A pneumatic gripper has three of these sliding jaws at 120°; they carry the user's fingers. 1,800 a year, indoor use. Datum: underside at the outer end, which lies 33.2 mm from the gripper's axis when closed.

- Stroke: 8 mm outward from closed to open.
- Guide: T-slot 14 × 8 mm before its coat, in hard-anodised aluminium, neck 8 mm wide; a cover's underside lies 13 mm up and its top 15 mm up. Its opening for the pads is 8.6 mm wide and starts 12 mm from the gripper's axis.
- Drive: a T-hook 7.6 wide and 2.65 thick on a 3 mm web, sloping at 45°. Its back meets the underside's plane 18.2 mm in. It pulls with up to 911 N.
- Fingers: M3 screws 3.5 and 15.5 mm in, with 5 mm sleeves 2 mm deep, seated clear of the cover.
- Switch cam: 3.9 mm barrel, axis 3.6 mm up, 14.9 mm of travel, 3.5 long; neck 2.3 wide, foot 7 wide with its top 0.6 mm up.
- Cam block: M2 screws 8.4 mm apart at the barrel's height.
- Steel stays 2 mm from a switch face 1 mm below the underside.
- Static load 400 N upward, 15 Nm bending, 8 Nm twist.

Sliding under 15 Nm calls for a hard, smooth flange, so the jaw is milled from 420 stainless, air-hardened and ground where it guides. The flange is 13.92 × 7.92 mm, 0.08 mm under the uncoated slot; the hard coat takes 0.03 mm of that, leaving 0.05 mm of play. Grooves 0.5 mm wide beside the neck let the grinding wheel run out. The neck is 7.7 mm and touches nothing.

The jaw is 30.2 mm long, to keep as much guide as the centre allows. Its tail is mitred to clear the two neighbours.

The hook's slot is 8.4 mm wide and 2.8 deep, behind lips 2.5 mm thick. That leaves 0.15 mm of play on the hook's thickness, enough for the slot to run as hardened, without grinding.

Two pads rise to 16 mm, 1 mm over the cover, and hold the finger threads and sleeve seats. Below, a 4 mm keyhole with a 2.7 mm slot guides the cam. A relief 10 mm wide and 1 mm deep clears its foot and keeps the jaw 2 mm from the switch.

CAD program (build123d, mm):

```python
"""Jaw. Origin under the outer end; +x points outward."""

from math import cos, radians, sin, tan
from build123d import *

MOUTH = 0.2  # countersink of small holes
PITCH = {2: 0.4, 2.5: 0.45, 3: 0.5, 4: 0.7, 5: 0.8}  # ISO metric coarse
DRILL_POINT = 140
HEIGHT = 41
GUIDE_W = 14
GUIDE_Z = 28
GUIDE_H = 8
NECK_W = 8
GUIDE_PLAY = 0.08  # 0.03 of it goes to the hard coat
RAMP_ANGLE, RAMP_R = 45, 15  # the jaw's ramp meets its underside at RAMP_R
SLOT_W, SLOT_T, LIP_T, LIP_GAP = 8.4, 2.8, 2.5, 3.6  # slanted T-slot in the jaw
JAW_R, JAW_TOP = 33.2, 44
JAW_INNER_R = 3  # the tail stays 1 under the top cover when open
TAIL_W, TAIL_ANGLE = 9.2, 30  # the flange is mitred there, to clear its neighbours and lead it in
SLOPE_L, SLOPE_H = 1.5, 0.5  # lead-in of the shoulders and of the slot's lips
FLANGE_EDGE = 0.2  # clears the guide's corners
NECK_CLEAR, BACK_CLEAR = 0.3, 0.35  # only the ground flange guides the jaw
JAW_L, JAW_H = JAW_R - JAW_INNER_R, JAW_TOP - GUIDE_Z
JAW_W, JAW_T, JAW_NECK = GUIDE_W - GUIDE_PLAY, GUIDE_H - GUIDE_PLAY, NECK_W - NECK_CLEAR
JAW_BACK_H = HEIGHT - BACK_CLEAR - GUIDE_Z
FINGER_PAD_L, FINGER_PITCH, FINGER_INSET = 6.9, 12, 3.5
FINGER_THREAD, FINGER_DEPTH, SLEEVE_D, SLEEVE_DEPTH = 3, 7, 5, 2  # H7 seats for 5 h7 centring sleeves
RUNOUT_W, RUNOUT_DEPTH = 0.5, 0.4  # the grinding wheel's run-out at the neck's root
KEYHOLE_D, KEYHOLE_W, KEYHOLE_H = 4, 2.7, 3.6
KEYHOLE_L, KEYHOLE_SLOT_H = 18.4, 2.3
UNDER_W, UNDER_DEPTH, UNDER_CORNER = 10, 1, 2.2  # room for the cam's foot; it keeps the jaw 2 from the switch
UNDER_L = 21  # relief and keyhole slot run out through the ramp's foot
BLOCK_SPAN = 8.4
BLOCK_SCREW = 2
BLOCK_DEPTH = 4.5


def at(angle, r, side=0.0):
    """The point r along the direction angle, and side to the left of it."""
    a = radians(angle)
    return r * cos(a) - side * sin(a), r * sin(a) + side * cos(a)


def facing(angle, r, z=0.0):
    """The upright plane that looks outward at r: x to the side, y up."""
    return Plane((*at(angle, r), z), x_dir=(*at(angle, 0, 1), 0), z_dir=(*at(angle, 1), 0))


def ramp(x, z):
    """The plane of a ramp through (x, 0, z); it looks inward and down, and its x runs across the jaw."""
    return Plane((x, 0, z), x_dir=(0, 1, 0), z_dir=(-cos(radians(RAMP_ANGLE)), 0, -sin(radians(RAMP_ANGLE))))


def tap_drill(thread):
    return round(thread - PITCH[thread], 2)


def drill_depth(thread, depth):
    """The tap drill runs on past the thread, for the tap's lead."""
    return depth + 1.6 * PITCH[thread]


def point_length(d):
    return d / 2 / tan(radians(DRILL_POINT / 2))


def turned(*profile):
    """A body of revolution about z, from (radius, height) points."""
    with BuildPart() as body:
        with BuildSketch(Plane.XZ):
            Polygon(*profile, align=None)
        revolve(axis=Axis.Z)
    return body.part


def tapped_hole(thread, depth, drilled=None, mouth=MOUTH):
    r, core, end = thread / 2, tap_drill(thread) / 2, drilled or drill_depth(thread, depth)
    rim = [(r + mouth, 0), (r, -mouth)] if mouth else [(r, 0)]
    return turned((0, 0), *rim, (r, -depth), (core, -depth), (core, -end), (0, -end - point_length(2 * core)))


FINGER_X = (-FINGER_INSET, -FINGER_INSET - FINGER_PITCH)


def jaw_outline(stock=0.0):
    """The flange from above, mitred at its tail; stock lies on the flanks."""
    wide, tail = JAW_W / 2 + stock, TAIL_W / 2
    mitre = (wide - tail) * tan(radians(TAIL_ANGLE)) - JAW_L
    with BuildSketch() as outline:
        Polygon((0, -wide), (0, wide), (mitre, wide), (-JAW_L, tail), (-JAW_L, -tail), (mitre, -wide), align=None)
    return outline.sketch


with BuildPart() as jaw:
    # T-section, mitred at the tail
    with BuildSketch(Plane.YZ) as section:
        Rectangle(JAW_W, JAW_T, align=(Align.CENTER, Align.MIN))
        chamfer(section.vertices(), FLANGE_EDGE)
        Rectangle(JAW_NECK, JAW_BACK_H, align=(Align.CENTER, Align.MIN))
        with Locations((0, JAW_T)):
            with GridLocations(JAW_NECK + RUNOUT_W, 0, 2, 1):
                Rectangle(RUNOUT_W, RUNOUT_DEPTH, align=(Align.CENTER, Align.MAX), mode=Mode.SUBTRACT)
    extrude(amount=-JAW_L)
    extrude(jaw_outline(), amount=JAW_H, mode=Mode.INTERSECT)

    # Finger pads, each with a sleeve seat and a thread
    with BuildSketch(Plane.XY.offset(JAW_BACK_H)):
        with Locations((0, 0), (-FINGER_PITCH, 0)):
            Rectangle(FINGER_PAD_L, JAW_NECK, align=(Align.MAX, Align.CENTER))
    extrude(amount=JAW_H - JAW_BACK_H)
    with Locations([(x, 0, JAW_H) for x in FINGER_X]):
        r = SLEEVE_D / 2
        add(turned((0, 0), (r + MOUTH, 0), (r, -MOUTH), (r, -SLEEVE_DEPTH), (0, -SLEEVE_DEPTH)), mode=Mode.SUBTRACT)
        add(tapped_hole(FINGER_THREAD, FINGER_DEPTH), mode=Mode.SUBTRACT)

    # Slanted T-slot for the wedge's hook; its corners and the hook's are sharp, as T-slot cutters leave them
    slope = ramp(RAMP_R - JAW_R, 0)
    for width, start, depth in ((SLOT_W, 0, SLOT_T), (LIP_GAP, SLOT_T, LIP_T), (2 * JAW_W, SLOT_T + LIP_T, JAW_H)):
        with BuildSketch(slope.offset(start)):
            Rectangle(width, 2 * JAW_L)
        extrude(amount=depth, mode=Mode.SUBTRACT)

    # Lead-in slope across the ends of the shoulders and lips
    with BuildSketch(Plane.XZ):
        with Locations((-JAW_L, JAW_T)):
            Polygon((0, -SLOPE_H), (2 * SLOPE_L, SLOPE_H), (0, SLOPE_H), align=None)
    extrude(amount=JAW_W, both=True, mode=Mode.SUBTRACT)

    # Keyhole slot for the switch cam, and the relief under it
    with BuildSketch():
        RectangleRounded(2 * UNDER_L, UNDER_W, UNDER_CORNER)
    extrude(amount=UNDER_DEPTH, mode=Mode.SUBTRACT)
    with BuildSketch():
        SlotOverall(2 * UNDER_L, KEYHOLE_W)
    extrude(amount=KEYHOLE_SLOT_H, mode=Mode.SUBTRACT)
    with Locations(facing(0, 0, KEYHOLE_H)):
        Hole(KEYHOLE_D / 2, KEYHOLE_L)
        with GridLocations(BLOCK_SPAN, 0, 2, 1):
            add(tapped_hole(BLOCK_SCREW, BLOCK_DEPTH), mode=Mode.SUBTRACT)

result = jaw.part
```
